- Purpose: guide one side of a 3D printer's bed carriage on an upright 6 mm rod. Left and right are needed, 6,000 a year in all.
- Datum: the rod's axis, midway between its two bushings.
- Bushings: 12 across, 19 long, centres 70 apart. This part holds their inboard half; a cap closes the outboard half.
- Cap screws, at each bushing, as (along the rod, forward), counted up the rod on the right side and down it on the left: (0, 12.5), (0, -12.5), (-7, 12), (7, -12). The first two also hold the bed's arm.
- Carriage plate: acrylic, 5 thick and 84 high, its middle 1 above the datum, its rear face 24 ahead of the rod.
- Load: the bed hangs forward and puts about 20 N, fore and aft, on each bushing.
- Indoors, up to 35 °C.

Twenty newtons per bushing is easy for ABS; what counts is that both seats stay in line. One moulding therefore holds both bushings, and its shape serves left and right.

Each saddle is 24 long with a seat of 11.97, so the cap can squeeze the 12 mm bushing. Lips at the ends keep the bushing from sliding out. A 2.5 web joins the saddles to a rim 9 deep that stands against the carriage plate over all but 1 of its 84. The two plate screws sit at the heights of the bushings, 70 apart, but 12.5 inboard of the rod. Leaving out the arm's help, a bushing's 20 N pries about the rim's inner edge and pulls its screw with 20 x 17 / 4.5 = 76 N. Round 5 of thread that is 76 / (3.14 x 2.9 x 5) = 1.7 MPa of shear, still easy for ABS. Low ribs run from the saddles to the plate.

The web meets the rim in a radius of 1.25, half the wall, to ease the corner. Cap pilots are 2.3 for thread-forming screws. The mould opens across the rod, and a slide forms the face with the plate screws.

The part in CadQuery (millimetres):

```python
"""Side bracket. X along the upright rod (up on the right side, down on the left), Y forward from it, Z outward from the web's outer face; the rod's axis is at Z = 8."""

import math
import cadquery as cq

PILOT = 2.3
DRAFT, FINE_DRAFT, WALL = 1, 0.6, 2.5
ROOT_R = WALL / 2  # in an inside corner between two walls
GRIP = 0.03  # a plastic seat is this much smaller than the steel in it
SHEET = 5
ROD_D, BUSH_D, BUSH_L = 6, 12, 19
CAP_L = 24
CAP_W = 18
EAR_PITCH = 25
EAR_D = 7.6
Z_CAP_EAR = (7, 12)
Z_ROD_F = 34
Z_BUSH_PITCH = 70
ARM_TOP = 181
PLATE_F, PLATE_Z = 58, 92
CARRIER_Z = ARM_TOP - SHEET
SIDE_WEB = 8
SIDE_RIM = 9
SIDE_SCREW_IN = 4.5


def pair(pitch, y=0):
    return [(-pitch / 2, y), (pitch / 2, y)]


def pull(sketch, z0, z1, draft=DRAFT):
    """Extrudes a sketch from z0 to z1, narrowing by the draft."""
    solid = sketch.extrude(abs(z1 - z0), taper=draft)
    if z1 < z0:
        solid = solid.mirror("XY")
    return solid.translate((0, 0, z0))


def rib(x0, x1, y0, y1, z0, z1):
    """A rectangular rib, wall or pocket with draft, rooted at z0."""
    root = cq.Workplane("XY").center((x0 + x1) / 2, (y0 + y1) / 2).rect(abs(x1 - x0), abs(y1 - y0))
    return pull(root, z0, z1)


def boss(points, d, z0, z1, draft=DRAFT):
    """Round bosses with draft, rooted at z0."""
    height = abs(z1 - z0)
    tip_r = d / 2 - height * math.tan(math.radians(draft))
    cone = cq.Solid.makeCone(d / 2, tip_r, height, cq.Vector(0, 0, z0), cq.Vector(0, 0, 1 if z1 > z0 else -1))
    return cq.Workplane("XY").pushPoints(points).eachpoint(lambda loc: cone.moved(loc))


def ears(points):
    return [(x, y + dy) for x, y in points for dy in (-EAR_PITCH / 2, EAR_PITCH / 2)]


def low_ears(points):
    return [(x - way * Z_CAP_EAR[0], y + way * Z_CAP_EAR[1]) for x, y in points for way in (-1, 1)]


front, end, bushes = PLATE_F - Z_ROD_F, (CARRIER_Z - PLATE_Z) / 2, pair(Z_BUSH_PITCH)

# web and front rim
bracket = rib(-end, end, 7, front + 1, 0, -WALL)
bracket = bracket.union(rib(-end, end, front - WALL, front + 1, 0, -SIDE_RIM))

# saddles for bushings that lie along X, each with ears for its cap
for x, y in bushes:
    bracket = bracket.union(rib(x - CAP_L / 2, x + CAP_L / 2, y - CAP_W / 2, y + CAP_W / 2, 0, SIDE_WEB))
bracket = bracket.union(boss(ears(bushes), EAR_D, 0, SIDE_WEB))
bracket = bracket.union(boss(low_ears(bushes), EAR_D, 0, SIDE_WEB))

for side in (-1, 1):
    bracket = bracket.union(rib(side * end, side * (end - WALL), 0, front + 1, 0, -SIDE_RIM))
    bracket = bracket.union(rib(side * end, side * (Z_BUSH_PITCH / 2 - 3.2), front - 7.5, front + 1, 0, -SIDE_RIM))
    for root, tip in ((27, 21.5), (39, 39)):  # ribs from each saddle to the plate
        corners = [(root - 0.8, 7.5), (root + 0.8, 7.5), (tip + 0.8, front + 1), (tip - 0.8, front + 1)]
        stay = cq.Workplane("XY").polyline([(side * x, y) for x, y in corners][::side]).close()
        bracket = bracket.union(pull(stay, 0, 2))

# flat front face
bracket = bracket.cut(
    cq.Workplane("XY").box(2 * end + 10, 5, 40, centered=(True, False, True)).translate((0, front, 0))
)

# where the web meets its rim
bracket = (
    bracket.faces(cq.selectors.NearestToPointSelector((0, 14, -WALL)))
    .edges("not <Y")
    .fillet(ROOT_R)
)

# LM6UU seats between two lips, and the rod's way through them
for x, y in bushes:
    seat = (
        cq.Workplane("YZ", origin=(x - BUSH_L / 2 - 0.1, y, SIDE_WEB))
        .circle((BUSH_D - GRIP) / 2)
        .extrude(BUSH_L + 0.2)
    )
    rod_way = (
        cq.Workplane("YZ", origin=(x - CAP_L / 2 - 0.5, y, SIDE_WEB))
        .circle((ROD_D + 2) / 2)
        .extrude(CAP_L + 1)
    )
    bracket = bracket.cut(seat).cut(rod_way)

# moulded holes: PILOT across at the open end, with a core pin's draft
bracket = bracket.cut(boss(ears(bushes) + low_ears(bushes), PILOT, SIDE_WEB, 0, FINE_DRAFT))
bracket = bracket.cut(cq.Workplane("XY").pushPoints(ears(bushes)).circle(PILOT / 2).extrude(-WALL))
for x, _ in bushes:
    bracket = bracket.cut(
        cq.Workplane("XZ", origin=(x, front, -SIDE_SCREW_IN)).circle(PILOT / 2).extrude(8)
    )

result = bracket
```
